- First gear of a small gearmotor, turning with the rotor at up to 12,300 rpm, both ways.
- Drives a steel wheel of 26 teeth, module 0.2, pressure angle 22.5 degrees, 5.48 mm over the tips and 4.60 at the roots. The centres are 3.8 mm apart, the reduction 2.17 to 1.
- Datum: the shoulder where the rotor shaft steps down from 1.5 mm. The wheel's face lies from 0.125 to 0.825 mm in front of it and can float by 0.225 either way, the rotor's own end play included.
- Seat: a hardened straight knurl, 1.0 mm across and 1.0 long, from the shoulder to the shaft's end.
- Torque: 8.1 mN m when the motor is stalled.
- Light grease, 200,000 a year.

A reduction of 2.17 from 26 teeth means 12 here. A profile shift of 0.3 thickens their roots and makes the pinion 2.88 mm over the tips and 2.0 at the roots.

The bore is the delicate point. At 0.9 mm it leaves a rim of 0.55 mm, or 1.25 tooth depths, and the 1.0 mm knurl still has metal to cut into. The steel is therefore toughened and not case-hardened; a hard skin in the bore would resist the knurl. The tooth load is modest: 8.1 N mm on a working radius of 1.2 mm is under 7 N.

Moulding forms teeth this fine without cutting them, and the bore is drilled to size after sintering. The pinion is 1.0 mm wide, so at least 0.6 mm of the 0.7 mm wheel stays in mesh, however the two float. Both mouths of the bore have 0.1 mm chamfers, so either end can go on first.

CAD program (CadQuery, mm):

```python
"""Motor pinion."""

from math import acos, asin, cos, degrees, pi, radians, sin, sqrt, tan
import cadquery as cq

EDGE = 0.1  # broken edges of the small pieces
MODULE, TEETH = 0.2, 12
PRESSURE_ANGLE = 22.5
SHIFT, ADDENDUM, WORKING_DEPTH, ROOT_ROUND = 0.3, 0.9, 1.9, 0.4  # in modules
BACKLASH, TIP_CLEARANCE = 0.03, 0.06  # of each mesh
MOTOR_PINION_W = 1
PINION_BORE = 0.9


def polar(r, angle):
    return r * cos(radians(angle)), r * sin(radians(angle))


def involute(angle):
    return tan(angle) - angle


def gear_outline():
    """Involute spur teeth with rounded roots, the first one on +x."""
    angle, round_r = radians(PRESSURE_ANGLE), ROOT_ROUND * MODULE
    pitch = MODULE * TEETH / 2
    tip = pitch + MODULE * (ADDENDUM + SHIFT)
    root = tip - WORKING_DEPTH * MODULE - TIP_CLEARANCE
    base = pitch * cos(angle)
    thick = MODULE * (pi / 2 + 2 * SHIFT * tan(angle)) - BACKLASH / 2
    foot, run_out = sqrt((root + round_r) ** 2 - round_r ** 2), asin(round_r / (root + round_r))

    def flank(r, tooth, side, beyond=0):
        return polar(r, 360 * tooth / TEETH + side * degrees(thick / 2 / pitch + involute(angle) - involute(acos(min(base / r, 1))) + beyond))

    radii = [base + (tip - base) * (k / 4) ** 1.5 for k in range(5)]
    outline = cq.Workplane("XY").moveTo(*flank(root, 0, -1, run_out))
    for k in range(TEETH):
        outline = (
            outline
            .radiusArc(flank(foot, k, -1), round_r)
            .lineTo(*flank(base, k, -1))
            .spline([flank(r, k, -1) for r in radii[1:]], includeCurrent=True)
            .radiusArc(flank(tip, k, 1), -tip)
            .spline([flank(r, k, 1) for r in radii[-2::-1]], includeCurrent=True)
            .lineTo(*flank(foot, k, 1))
            .radiusArc(flank(root, k, 1, run_out), round_r)
            .radiusArc(flank(root, k + 1, -1, run_out), -root)
        )
    return outline.close()


result = (
    gear_outline()
    .extrude(MOTOR_PINION_W)
    .faces(">Z").workplane(origin=(0, 0, MOTOR_PINION_W))
    .hole(PINION_BORE)
    .edges("%CIRCLE")
    .filter(lambda e: abs(2 * e.radius() - PINION_BORE) < 1e-3)
    .chamfer(EDGE)
)
```
